- Body of a 7 W aquarium lamp, set through a slot in a plastic lid. It sheds the LEDs' heat and stiffens the lid.
- Datum: lid's top face z = 0, lamp centre, x along it.
- Slot: 499 x 36.6 mm, with a 15 mm wide bay to x = 270 for a cable gland; all must be covered.
- Eight hooks of the lid end 17.1 mm from the centreline at z = -17.7. They must hang on the housing and keep it in.
- Inside: LED board 450 x 18 x 1.6 mm, 120 degree beam, LEDs about 1 mm high.
- Below: clear cover 480 x 25 x 3 mm, laid in from underneath, with 2.5 mm of sealant along each side.
- Ends: caps on two 2.9 mm tapping screws, 27 mm apart at z = -3.25. Caps and gland need 28 mm beyond the cover.
- Splashes and condensation below, room air above. 20,000 a year.

Heat, stiffness and a constant section all point to an aluminium extrusion: 6063-T6, sawn to 550 mm and powder coated. The body is milled back to 480 mm, which leaves room for caps and gland. The flange runs on and covers the bay by 5 mm.

The flange is 44 x 2.5 mm and overlaps the slot by 3.7 mm on each side. With 10 W/m²K from its top alone, 7 W warms it by 29 K at most.

The body is 34 mm wide and 20 mm deep. Its lower barbs stand 1 mm out, with upper faces at z = -18, so the hooks catch 0.9 mm. An upper pair centres it in the slot.

A hollow under the flange holds both screw ports, outside the sealed room. The board lies against the hollow's floor. Below it, lips set the cover's height and a small step centres it between the sealant gaps; the sealant holds it. The LEDs stand about 6 mm above the cover, where a 60 degree ray from an LED's centre lands about 10 mm out and clears the lips at 11 mm.

The model, in FreeCAD:

```python
"""Lamp housing."""

import math

import FreeCAD as App
import Part
from FreeCAD import Vector

LAMP_L, LAMP_W, LAMP_WALL = 550, 44, 2.5
BODY_L, BODY_W, BODY_H, BODY_WALL = 480, 34, 20, 2  # the part below the lid
BARB, BARB_H = 1, 2  # outside each leg: the lid's hooks stand on the lower one, the upper one centres it
CHANNEL = BODY_W - 2 * BODY_WALL
VOID_H, PORT_D, PORT_Y = 6.5, 2.3, 13.5  # a hollow with two screw ports lies above the sealed room
PCB_Z = -VOID_H - BODY_WALL
LIP_W, LIP_T, COVER_T = 4, 1.5, 3  # the cover is laid from below onto a lip of each leg
STEP_H, COVER_PLAY = 0.8, 0.3  # a step on the lip centres it
BOND = 2.5
COVER_W = CHANNEL - 2 * BOND


def body_section():
    inner, outer, seat, step = CHANNEL / 2, BODY_W / 2, COVER_T - BODY_H, COVER_W / 2 + COVER_PLAY
    leg = [(inner, PCB_Z), (inner, seat + LIP_T), (inner - LIP_W, seat + LIP_T),
           (inner - LIP_W, seat), (step, seat), (step, seat - STEP_H), (inner, seat - STEP_H), (inner, -BODY_H),
           (outer + BARB / 2, -BODY_H), (outer + BARB, BARB / 2 - BODY_H), (outer + BARB, BARB_H - BODY_H),
           (outer, BARB_H - BODY_H), (outer, -BARB_H), (outer + BARB, -BARB_H), (outer + BARB, 0)]
    outline = leg + [(-y, z) for y, z in reversed(leg)]
    points = [Vector(-BODY_L / 2, y, z) for y, z in outline + outline[:1]]
    return Part.Face(Part.makePolygon(points))


def ports_section():
    r, h, mid = PORT_D / 2, PORT_D / 4, -VOID_H / 2
    neck = PORT_Y - math.sqrt(r ** 2 - h ** 2)  # where the slot runs into the port

    def point(y, z):
        return Vector(-BODY_L / 2, y, mid + z)

    return Part.Face(Part.Wire([
        Part.LineSegment(point(-neck, -h), point(neck, -h)).toShape(),
        Part.Arc(point(neck, -h), point(PORT_Y + r, 0), point(neck, h)).toShape(),
        Part.LineSegment(point(neck, h), point(-neck, h)).toShape(),
        Part.Arc(point(-neck, h), point(-PORT_Y - r, 0), point(-neck, -h)).toShape(),
    ]))


def edges_along_x(shape):
    return [e for e in shape.Edges if abs(e.tangentAt(e.FirstParameter).x) > 0.99]


lid = Part.makeBox(LAMP_L, LAMP_W, LAMP_WALL, Vector(-LAMP_L / 2, -LAMP_W / 2, 0))
lid = lid.makeFillet(0.5, edges_along_x(lid))

# the body is cut back for the caps and the gland
body = body_section().extrude(Vector(BODY_L, 0, 0))

void = Part.makeBox(BODY_L, 2 * (PORT_Y - 2), VOID_H, Vector(-BODY_L / 2, 2 - PORT_Y, -VOID_H))
void = void.makeFillet(1, edges_along_x(void))
ports = ports_section().extrude(Vector(BODY_L, 0, 0))

result = body.fuse(lid).cut(void).cut(ports).removeSplitter()
Part.show(result)
```
